This housing is the head of a small crawling robot, used indoors, six a year; positions are from the middle of its underside, with z up. On each side it takes a 53 mm square plate, centred at z = 30, by four M2 screws on a 42 mm square into 3 mm long inserts, with up to 1 N·m across the joint. Inside stand a computer board (back at x = 7, y = -19.5 to 36.5, z = 10 to 95, M2.5 screws at z = 33.5, y = 33 and -16, 18 mm deep over the USB sockets at its foot, y = -17 to 14), whose plugs and leads reach x = -39, and a 120 g battery, 19 x 68 x 55 mm, centred at x = 27, which a 24 x 16 x 10 mm sponge at z = 27, squeezed 3 mm, must grip and a thumb must free, while four servo leads need tying down and a fifth passes the battery's end untied, at y = 37.5, z = 30.

At six a year I print it in PLA, floor down, with break-away support under the window tops. Leads at x = -39 set the inside at 79 mm. Walls of 5 mm leave 2 mm behind each insert, so it is 89 mm square; 1 N·m puts 1000 / (2 x 42) = 12 N on a screw. Rails 54 mm apart locate the plates.

A 5 mm bulkhead between computer and battery carries two bosses for the board, with the screw heads in counterbores 2 mm deep, so that none stands out toward the battery. The USB end drops into a slot 18.4 mm wide between a ledge and a fence. The sponge sits in a pocket 3.5 mm deep, which leaves it 7 mm to the battery.

Ribs back the battery and stop its ends with 0.5 mm of play. The floor is a lattice of 6 mm high bars, and a 22 mm gap under the battery lets a thumb in. Two saddles on the bars take cable ties.

CAD program (FreeCAD, mm):

```python
"""Core."""

import FreeCAD as App
import Part
from FreeCAD import Vector

FACE_Z = 30  # height of a face's middle
BOLT_SQUARE = 42
INSERT_HOLE = 3  # takes an M2 heat-set insert, or passes a screw or the bar of a straight 1.5 mm hex driver
RECESS_W = 54  # between the rails
RECESS_D = 2
LEDGE_H = 3
POST_R = 0.8
CORE_W = 89
CORE_H = 55
CORE_WALL = 5
CORE_R = 1.2
SILL_H = 7
GABLE = [(13, SILL_H), (21, 16), (21, 32.5), (0, 43)]  # half of the middle window
NOTCH = [(0, 48.5), (16, 40), (17.5, 40), (17.5, CORE_H)]  # half of the notch over the chevron; its sharp root is blunted
TALL_SLOT = [(31.5, SILL_H), (39, SILL_H), (39, 47), (26, 47), (31.5, 37)]
RAIL_W = 4.5
RAIL_H = 35
LUG_W = 9
SILL_NOTCH_W = 5
SILL_NOTCH_D = 3
BAR_AT = 13.5
BAR_W = 5
BAR_H = 6
BULKHEAD_X = 9  # carries the boards and holds the battery off them
BULKHEAD_T = 5
BULKHEAD_H = 39
BULKHEAD_EDGE = 4.5  # from each boss's axis to the bulkhead's side
BULKHEAD_HOLE = 2.9  # ISO 273 clearance for M2.5
BULKHEAD_SINK = (5.4, 2)  # keeps the screws' heads off the battery
BATTERY_RIB = 2.5
END_RIB_X = 24.5  # a rib stops each end of the battery
END_RIB_PLAY = 0.5
END_RIB_LEAD_IN = 7
END_RIB_GAP = (22, 40)  # the untied servo lead passes the rib between these heights
SADDLE_X = -33  # a saddle on each of two floor bars takes a tie round two leads
SADDLE_L = 8
SADDLE_H = 15
SADDLE_BRIDGE = 2
TIE = (2.5, 1)  # width and thickness of the strap
TIE_PLAY = 1
BOSS_D = 6
FOOT_H = 14  # a ledge and a fence hold the computer's lower end between them
FENCE_T = 4
FENCE_PLAY = 0.4
FOOT_LEAD_IN = 1
PI_T = 1.4
BOARD_HOLES = [(x, y) for x in (3.5, 61.5) for y in (3.5, 52.5)]
USB = (17, 13.2, 16)
USB_LIP = 0.6  # flared along the outer edge of each mouth
USB_AT = (29, 47)
STACK_AT = (7, 36.5, 95)  # the computer's corner in the core; the boards stand upright
BATTERY = (19, 68, 55)
BATTERY_X = 27
FOAM = (24, 16, 10)  # soft sponge, squeezed 30% by the battery; 20 to 40% if that is 1 mm thinner or thicker
FOAM_SINK = 3.5  # its pocket in the bulkhead
FOAM_PLAY = 0.5
FOAM_R = 2
FOAM_Z = 27
X = Vector(1, 0, 0)
Y = Vector(0, 1, 0)
Z = Vector(0, 0, 1)


def bolt_square():
    return [(x, z) for x in (-BOLT_SQUARE / 2, BOLT_SQUARE / 2) for z in (-BOLT_SQUARE / 2, BOLT_SQUARE / 2)]


def both_sides(half):
    """The corners of an outline that is symmetric about its upright middle line."""
    return half + [(-x, y) for x, y in reversed(half) if x]


def prism(points, direction):
    return Part.Face(Part.makePolygon(points + points[:1])).extrude(direction)


def along_x(outline, x, width):
    """A (y, z) outline made width thick, with its middle at x."""
    return prism([Vector(x - width / 2, y, z) for y, z in outline], X * width)


def along_y(outline, y, width):
    """An (x, z) outline made width thick, with its middle at y."""
    return prism([Vector(x, y - width / 2, z) for x, z in outline], Y * width)


inner = CORE_W - 2 * CORE_WALL
bosses = [(STACK_AT[1] - y, STACK_AT[2] - x) for x, y in BOARD_HOLES[2:]]
bulkhead_y = (bosses[0][0] + bosses[1][0]) / 2
bulkhead_w = bosses[0][0] - bosses[1][0] + 2 * BULKHEAD_EDGE
fence = STACK_AT[0] - PI_T - USB[2] - USB_LIP - FENCE_PLAY
battery_back = BATTERY_X + BATTERY[0] / 2
stop = BATTERY[1] / 2 + END_RIB_PLAY
slope = inner / 2 - stop

core = Part.makeBox(CORE_W, CORE_W, CORE_H, Vector(-CORE_W / 2, -CORE_W / 2, 0))
core = core.makeFillet(CORE_R, [e for e in core.Edges if e.BoundBox.ZLength > CORE_H / 2])
core = core.cut(Part.makeBox(inner, inner, CORE_H, Vector(-inner / 2, -inner / 2, 0)))
core = core.makeFillet(POST_R, [e for e in core.Edges if e.CenterOfMass.z > CORE_H - 0.01])

# rails and a lug locate a plate
front = -CORE_W / 2 - RECESS_D
locators = [
    Part.makeBox(RAIL_W, RECESS_D, RAIL_H, Vector(way * (RECESS_W + RAIL_W) / 2 - RAIL_W / 2, front, 0))
    for way in (-1, 1)
]
locators.append(Part.makeBox(LUG_W, RECESS_D, LEDGE_H, Vector(-LUG_W / 2, front, 0)))
core = core.multiFuse([s.rotated(Vector(), Z, turn) for turn in (0, 90, 180, 270) for s in locators]).removeSplitter()
core = core.makeFillet(POST_R, [
    e for e in core.Edges
    if e.BoundBox.ZLength > LEDGE_H / 2
    and max(abs(e.CenterOfMass.x), abs(e.CenterOfMass.y)) > CORE_W / 2 + RECESS_D / 2
])

windows = [
    along_y(outline, 0, CORE_W)
    for outline in (both_sides(GABLE), both_sides(NOTCH), TALL_SLOT, [(-x, z) for x, z in reversed(TALL_SLOT)])
]
windows.append(Part.makeBox(SILL_NOTCH_W, CORE_W, 2 * SILL_NOTCH_D, Vector(-SILL_NOTCH_W / 2, -CORE_W / 2, SILL_H - SILL_NOTCH_D)))
for x, z in bolt_square():
    windows.append(Part.makeCylinder(INSERT_HOLE / 2, CORE_W, Vector(x, -CORE_W / 2, FACE_Z + z), Y))
for turn in (0, 90):
    core = core.cut([s.rotated(Vector(), Z, turn) for s in windows])

# lattice floor
parts = []
for way in (-1, 1):
    parts.append(Part.makeBox(BAR_W, inner, BAR_H, Vector(way * BAR_AT - BAR_W / 2, -inner / 2, 0)))
    parts.append(Part.makeBox(inner, BAR_W, BAR_H, Vector(-inner / 2, way * BAR_AT - BAR_W / 2, 0)))

bulkhead = Part.makeBox(BULKHEAD_T, bulkhead_w, BULKHEAD_H, Vector(BULKHEAD_X, bulkhead_y - bulkhead_w / 2, 0))
bulkhead_back = BULKHEAD_X + BULKHEAD_T
bulkhead = bulkhead.multiFuse([
    Part.makeCylinder(BOSS_D / 2, BULKHEAD_X - STACK_AT[0], Vector(STACK_AT[0], y, z), X) for y, z in bosses
])
for y, z in bosses:
    bulkhead = bulkhead.cut(Part.makeCylinder(BULKHEAD_HOLE / 2, bulkhead_back - STACK_AT[0], Vector(STACK_AT[0], y, z), X))
    bulkhead = bulkhead.cut(Part.makeCylinder(BULKHEAD_SINK[0] / 2, BULKHEAD_SINK[1], Vector(bulkhead_back - BULKHEAD_SINK[1], y, z), X))

# the pad's pocket
pocket_w = FOAM[0] + 2 * FOAM_PLAY
pocket_h = FOAM[1] + 2 * FOAM_PLAY
pocket = Part.makeBox(FOAM_SINK, pocket_w, pocket_h, Vector(bulkhead_back - FOAM_SINK, -pocket_w / 2, FOAM_Z - pocket_h / 2))
pocket = pocket.makeFillet(FOAM_R, [e for e in pocket.Edges if e.BoundBox.XLength > FOAM_SINK / 2])
parts.append(bulkhead.cut(pocket))

# the ledge behind the computer's board
parts.append(along_y(
    [(STACK_AT[0], 0), (BULKHEAD_X, 0), (BULKHEAD_X, FOOT_H + BULKHEAD_X - STACK_AT[0]), (STACK_AT[0], FOOT_H)],
    bulkhead_y, bulkhead_w))

# the fence before its USB sockets
parts.append(along_y(
    [(fence - FENCE_T, 0), (fence, 0), (fence, FOOT_H - FOOT_LEAD_IN), (fence - FOOT_LEAD_IN, FOOT_H), (fence - FENCE_T, FOOT_H)],
    STACK_AT[1] - sum(USB_AT) / 2, USB_AT[1] - USB_AT[0] + USB[1]))

# battery ribs with a lead-in
for way in (-1, 1):
    parts.append(along_y(
        [(battery_back, 0), (inner / 2, 0), (inner / 2, BULKHEAD_H + BAR_W), (battery_back, BULKHEAD_H)],
        way * RECESS_W / 2, BATTERY_RIB))

# end ribs centre the battery as it goes in, and keep it off the walls
for outline in (
    [(stop, 0), (inner / 2, 0), (inner / 2, END_RIB_GAP[0] + slope), (stop, END_RIB_GAP[0])],
    [(stop, END_RIB_GAP[1]), (inner / 2, END_RIB_GAP[1] - slope), (inner / 2, CORE_H - POST_R), (stop, CORE_H - END_RIB_LEAD_IN)],
):
    for way in (-1, 1):
        parts.append(along_x([(way * y, z) for y, z in outline], END_RIB_X, BATTERY_RIB))

tie_w = TIE[0] + TIE_PLAY
tie_h = TIE[1] + TIE_PLAY
for way in (-1, 1):
    y = way * BAR_AT - BAR_W / 2
    saddle = Part.makeBox(SADDLE_L, BAR_W, SADDLE_H, Vector(SADDLE_X - SADDLE_L / 2, y, 0))
    parts.append(saddle.cut(Part.makeBox(tie_w, BAR_W, tie_h, Vector(SADDLE_X - tie_w / 2, y, SADDLE_H - SADDLE_BRIDGE - tie_h))))

result = core.multiFuse(parts).removeSplitter()
Part.show(result)
```
